We need a hinge pin for the sprung wheel arm of an indoor robot. It lies close above a floor that is mopped daily, and the arm rocks through 7 degrees all day.

Take the middle of the hinge as datum. The arm is a steel channel. Its two cheeks are 3 mm thick, with outer faces 50 mm either side of the datum and a 10 mm hole in each. Between them, a fixed block holds two plain bushes of 10 mm bore. Each bush is 10 mm long, and its outer face lies 46.7 mm from the datum.

The pin goes in from the front and must come out again for service with simple tools. Allow 0.6 mm of end play in all. The wheel can push 137 N fore or aft at the floor, along the pin's axis but 172 mm to the side of it and 100 mm below it.

Quantity: 600 a year.

Water and constant rocking call for a pin that doesn't rust in its bushes, so it is turned from 303 stainless, which cuts freely. The shank is 9.96 mm, 0.04 mm under the bushes' bore.

The wheel's push acts 199 mm from the pin's axis, 172 mm to the side and 100 mm below, and loads each cheek with 137 x 199 / 97 = 281 N. That acts about 6.8 mm from the middle of the bush: 1,910 N mm on a section of 97 mm³, or 20 MPa. The 10 mm size that the bushes set is ample.

A 14 x 2 mm head stops the pin at the front cheek. At the other end an 8 mm groove, 1.05 mm wide, takes a standard DIN 6799 clip, which pushes on and levers off sideways. From head to groove is 100.6 mm: the cheeks' 100 mm plus the play. Another 2.5 mm of shank backs the groove, and its 0.8 mm chamfer leads the pin through both bushes.

CAD program (FreeCAD, mm):

```python
"""Pivot pin. The head's underside lies on z = 0."""

import FreeCAD as App
import Part
from FreeCAD import Vector

ARM_T = 3
ARM_HALF = 47
PIN_D = 10
PIN_FIT = 0.04
PIN_HEAD = (14, 2)
PIN_END = 2.5
PIN_LEAD = 0.8
PIN_GROOVE = (8, 1.05)
END_PLAY = 0.3


def turned(*outline):
    """A solid of revolution about z, from its outline of (radius, z)."""
    points = [Vector(x, 0, z) for x, z in outline]
    profile = Part.Face(Part.makePolygon(points + points[:1]))
    return profile.revolve(Vector(0, 0, 0), Vector(0, 0, 1), 360)


PIN_L = 2 * (ARM_HALF + ARM_T + END_PLAY)  # from the head to the groove

r, head, groove, end = (PIN_D - PIN_FIT) / 2, PIN_HEAD[0] / 2, PIN_GROOVE[0] / 2, -PIN_L - PIN_GROOVE[1]

result = turned((0, PIN_HEAD[1]), (head, PIN_HEAD[1]), (head, 0), (r, 0), (r, -PIN_L), (groove, -PIN_L), (groove, end), (r, end), (r, end - PIN_END + PIN_LEAD), (r - PIN_LEAD, end - PIN_END), (0, end - PIN_END))
Part.show(result)
```
